One shaft carries the rotor, brake hub and encoder of a servo motor and drives the machine at up to 7,000 rpm with 1.58 N m, under a belt pull of 150 N acting 9.85 mm ahead of the flange face. Rearward from that face it takes: in front, a 9 mm pulley bore with a 3 x 3 x 14 key and an M3 end screw; a shaft seal's lip on 12 mm up to 4.7 mm; a 12 mm bearing from 7.7 to 15.7 mm; pressed rotor parts of 13 mm bore from 18.8 to 77.8 mm; a 10 mm bearing from 87 to 95 mm with a circlip behind; a 9 mm brake hub with a 3 x 3 x 6 key from 115.2 to 122.2 mm, also clipped; and at 128 mm the encoder's 1:3 taper, 6.5 mm at its mouth, with an M3 screw. The brake leaves a 12 mm bore from 96.5 to 111.5 mm. Build 5,000 a year.

Everything behind the front bearing is fitted from the rear, so the diameters step down that way from a 15 mm collar: 13, 12.5, 10, 9.9 and 9 mm. The front bearing and pulley go on from the other end. C45 bar is turned from both ends, milled for two keys and ground between centres on its five seats, which keeps them true to each other at 7,000 rpm. Each end has a 60° countersink for this: without it, a centre would bear on the first turn of the front thread and on the sharp mouth of the encoder's taper. The front hole's is 5.3 mm wide and leaves 7 mm of thread. The taper's is 7.1 mm wide, cut in one setting with the taper, and leaves 5.3 mm of its length. Carried on to the end face, the taper still measures 6.5 mm there, so the encoder sits no deeper.

- Bending is worst at the 9 mm shoulder: 150 N × 9.85 mm over 71.6 mm³ is 21 MPa, far below what C45 endures.
- Bearing and hub seats are 0.01 mm over size for a light press. The rotor seat is 0.025 mm over, since that press alone carries the torque.
- The section through the brake is 9.9 mm, so the rear bearing slides over it freely, and it still gives the hub a shoulder.
- The encoder's taper is sunk 6 mm into the end, with M3 thread behind it.

The part in CadQuery (millimetres):

```python
"""Shaft."""

from math import radians, tan
import cadquery as cq

lead_in, edge_break, tap_lead = 0.5, 0.3, 0.2
front_bore = 12
bearing_w = 8
front_bearing_z = 7.7
front_boss_end = front_bearing_z + bearing_w
layers = 141
sheet_t = 0.35
sheet_coat = 0.01
sheet_pitch = sheet_t + sheet_coat
stack_z, stack_l = 22.9, layers * sheet_pitch - sheet_coat
stack_mid = stack_z + stack_l / 2
sleeve_id = 13
sleeve_l = 51
sleeve_z = stack_mid - sleeve_l / 2
balance_t = 4
sleeve_press = 0.025
bearing_press = 0.01
hub_press = 0.01
tight = 0.02
rotor_lead = 0.2
output_d, output_l, end_thread = 9, 19.7, 9  # IEC 60072-1 shaft end, 9 x 20
collar_d, neck_d, brake_neck_d, hub_seat_d, shaft_end_z = 15, 12.5, 9.9, 9, 128
key_w = 3
keyway_depth = 1.8
output_key_l, hub_key_l, output_key_z = 14, 6, -output_l / 2
taper_d, taper_l, taper_ratio, encoder_thread = 6.5, 6, 1 / 3, 14.5
front_centre_d, rear_centre_d = 5.3, 7.1  # to grind on; the rear one is cut in one setting with the taper
clip_groove_w = 1.1
clip_groove_depth = 0.2
rear_bore = 10
rear_bearing_z = 87
brake_z = 97.5
rear_clip_z = rear_bearing_z + bearing_w
brake_l = 14
brake_gap = 0.1
armature_t = 2.8
hub_l = 7
armature_z = brake_z + brake_l + brake_gap
hub_z = armature_z + armature_t + 0.8
hub_clip_z = hub_z + hub_l
TAP_DRILL, PITCH = {2.5: 2.05, 3: 2.5}, {2.5: 0.45, 3: 0.5}
DRILL_ANGLE = 140
CENTRE_ANGLE = 60


def half_section(*points):
    """A closed outline of (radius, z) points, to revolve."""
    return cq.Workplane("XZ").polyline(points).close()


def drill_depth(d, thread):
    return thread + 2 * PITCH[d]


def drill_point(d):
    return d / 2 / tan(radians(DRILL_ANGLE / 2))


def tapped_hole(d, thread):
    """The room of a blind tapped hole, from z = 0 downward."""
    core, depth = TAP_DRILL[d], drill_depth(d, thread)
    return half_section(
        (0, 0), (d / 2 + tap_lead, 0), (d / 2, -tap_lead), (d / 2, -thread),
        (core / 2, -thread), (core / 2, -depth), (0, -depth - drill_point(core)),
    ).revolve(360, (0, 0, 0), (0, 1, 0))


def centre(d):
    """The room of a lathe centre that is d wide at z = 0, from there downward."""
    return half_section((0, 0), (d / 2, 0), (0, -d / 2 / tan(radians(CENTRE_ANGLE / 2)))).revolve(360, (0, 0, 0), (0, 1, 0))


def keyway(length, z, shaft_d):
    """The room of a round-ended keyway on the +x side of a shaft, with its middle at z."""
    return (
        cq.Workplane("YZ", origin=(shaft_d / 2 - keyway_depth, 0, z))
        .slot2D(length, key_w - tight, 90)
        .extrude(key_w)
    )


def shaft_steps():
    """(diameter, from z, to z) of the shaft, front to rear."""
    seat = (sleeve_z - balance_t, sleeve_z + sleeve_l + balance_t)
    return [(output_d, -output_l, 0), (front_bore + bearing_press, 0, front_boss_end), (collar_d, front_boss_end, seat[0]), (sleeve_id + sleeve_press, *seat),
            (neck_d, seat[1], rear_bearing_z), (rear_bore + bearing_press, rear_bearing_z, rear_clip_z + 3), (brake_neck_d, rear_clip_z + 3, hub_z), (hub_seat_d + hub_press, hub_z, shaft_end_z)]


def shaft_keyways():
    """(length, middle, shaft diameter) of the two keyways."""
    return [(output_key_l, output_key_z, output_d), (hub_key_l, hub_z + hub_l / 2, hub_seat_d)]


profile = [(d / 2, z) for d, start, end in shaft_steps() for z in (start, end)]
shaft = half_section((0, -output_l), *profile, (0, shaft_end_z)).revolve(360, (0, 0, 0), (0, 1, 0))
for z, size in ((-output_l, lead_in), (0, lead_in), (sleeve_z + sleeve_l + balance_t, rotor_lead), (shaft_end_z, edge_break)):
    rims = shaft.edges("%CIRCLE").filter(lambda e: abs(e.Center().z - z) < 0.01)
    shaft = rims.sort(lambda e: e.radius())[-1].chamfer(size)
for d, z in ((rear_bore, rear_clip_z), (hub_seat_d, hub_clip_z)):
    groove = half_section((d / 2 - clip_groove_depth, z), (d, z), (d, z + clip_groove_w), (d / 2 - clip_groove_depth, z + clip_groove_w))
    shaft = shaft.cut(groove.revolve(360, (0, 0, 0), (0, 1, 0)))
for length, z, d in shaft_keyways():
    shaft = shaft.cut(keyway(length, z, d))
for room in (tapped_hole(3, end_thread), centre(front_centre_d)):
    shaft = shaft.cut(room.rotate((0, 0, 0), (1, 0, 0), 180).translate((0, 0, -output_l)))
# Taper 1:3 and thread for the encoder, with a centre at the taper's mouth
taper = half_section(
    (0, -taper_l), ((taper_d - taper_l * taper_ratio) / 2, -taper_l), (taper_d / 2, 0), (0, 0)
).revolve(360, (0, 0, 0), (0, 1, 0))
for room in (tapped_hole(3, encoder_thread), centre(rear_centre_d), taper):
    shaft = shaft.cut(room.translate((0, 0, shaft_end_z)))

result = shaft
```
